Up to 15 W of heat must pass from a lamp's LED board into the aluminium plate behind it, although neither face is perfectly flat and the board's back must not touch metal. The board is a ring, 75 mm outside and 34 mm inside; from its centre, a notch 6 mm wide for the LED lead runs out to 24.5 mm at 90°. Three M2 screws at 28.5 mm radius, at 15°, 135° and 255°, draw the board down. The plate is flat and 75 mm across, with a 30 mm spigot in the middle. Assembly is by hand, 1,000 lamps a year.

Two uneven faces that must stay insulated ask for something soft between them, and silicone sheet fills the gaps under the pressure of three screws. I choose 0.5 mm. Over some 3,450 mm² a grade of 1 W/m K then costs 15 x 0.0005 / 0.00345 = 2.2 K, so paste or a thinner film would gain little.

The pad follows the board's ring and its notch, so the whole board is backed and the lead stays free. Its screw holes are 3 mm against M2 screws, which lets the soft sheet be laid by hand without a screw catching and dragging it. The outline is flat and has no fine detail, so a steel-rule die cuts it from sheet in one stroke.

The part in build123d (millimetres):

```python
"""Thermal pad."""

import math
from build123d import *

LED_LEAD = (0, 21.5, 6)
PAD_T = 0.5
LED_RADII, LED_SCREW_R, LED_SCREWS = (17, 37.5), 28.5, (15, 135, 255)


def polar(r, angles, about=(0, 0)):
    return [(about[0] + r * math.cos(math.radians(a)), about[1] + r * math.sin(math.radians(a))) for a in angles]


LED_SCREWS_AT = polar(LED_SCREW_R, LED_SCREWS)


def led_outline(screw_hole):
    """The ring under the LEDs, notched for their lead."""
    with BuildSketch() as sketch:
        Circle(LED_RADII[1])
        Circle(LED_RADII[0], mode=Mode.SUBTRACT)
        with Locations((0, LED_LEAD[1] / 2)):
            SlotCenterToCenter(LED_LEAD[1], LED_LEAD[2], rotation=90, mode=Mode.SUBTRACT)
        with Locations(LED_SCREWS_AT):
            Circle(screw_hole / 2, mode=Mode.SUBTRACT)
    return sketch.sketch


with BuildPart() as pad:
    extrude(led_outline(3), PAD_T)

result = pad.part
```
